A mobile robot's 6 kg battery slides in from the rear onto a flat tray, and something must guide it sideways and keep it from jumping when the wheels cross a 5 mm sill. The pack is 260 mm wide, 110 mm long and 88 mm high, with edges rounded to 5 mm. From the middle of the pack's underside, which is the tray's top face, M5 threads lie at 143 mm to each side and 40 mm fore and aft, under clearance holes in the tray. Other parts stop the pack lengthwise. Fitters change it by hand, so it must slide freely. Build rate: 500 a year.

A hat-shaped strap does both jobs with one sheet and four bends. Inside it measures 261 × 88.5 mm, so the pack has 0.5 mm at each side and above: free to slide, with no room to jump. The inside corners bend at 2 mm radius, well within the pack's 5 mm edges.

I use 2 mm mild steel, laser-cut, bent and zinc plated. The strap is 100 mm wide, almost the length of the pack, so the pack enters straight. The feet reach 152 mm out and leave flat metal round each M5 screw head beyond the bend. The same four screws clamp strap and tray together, so the tray needs none of its own there.

The part in CadQuery (millimetres):

```python
"""Battery strap."""

import cadquery as cq


def corners(x, y):
    return [(x, y), (-x, y), (-x, -y), (x, -y)]


CLEAR = {3: 3.4, 4: 4.5, 5: 5.5, 6: 6.6, 8: 9, 10: 11}
SHEET_T = 2
BATTERY = (260, 110, 88)
BATTERY_PLAY = 0.5
STRAP_W = 100
STRAP_FOOT = 152
BATTERY_SCREWS = corners(143, 40)
STRAP_HALF, STRAP_H = BATTERY[0] / 2 + BATTERY_PLAY, BATTERY[2] + BATTERY_PLAY
STRAP_SECTION = [(-STRAP_FOOT, 0), (-STRAP_HALF, 0), (-STRAP_HALF, STRAP_H), (STRAP_HALF, STRAP_H), (STRAP_HALF, 0), (STRAP_FOOT, 0)]


def bends_at(*heights):
    """Picks the bend edges at the heights, leaving out the ends of the feet."""
    def picked(edge):
        center = edge.Center()
        return abs(center.x) < STRAP_HALF + 2 * SHEET_T and any(abs(center.z - z) < 0.01 for z in heights)
    return picked


def make_battery_strap():
    outer_half, outer_h = STRAP_HALF + SHEET_T, STRAP_H + SHEET_T
    other = [
        (-STRAP_FOOT, SHEET_T),
        (-outer_half, SHEET_T),
        (-outer_half, outer_h),
        (outer_half, outer_h),
        (outer_half, SHEET_T),
        (STRAP_FOOT, SHEET_T),
    ]
    strap = (
        cq.Workplane("XZ")
        .polyline(STRAP_SECTION + other[::-1])
        .close()
        .extrude(STRAP_W / 2, both=True)
    )
    # each bend's inside radius is the sheet's thickness
    strap = strap.edges("|Y").filter(bends_at(0, outer_h)).fillet(2 * SHEET_T)
    strap = strap.edges("|Y").filter(bends_at(SHEET_T, STRAP_H)).fillet(SHEET_T)

    screws = cq.Workplane("XY").pushPoints(BATTERY_SCREWS).circle(CLEAR[5] / 2).extrude(SHEET_T)
    return strap.cut(screws)


result = make_battery_strap()
```
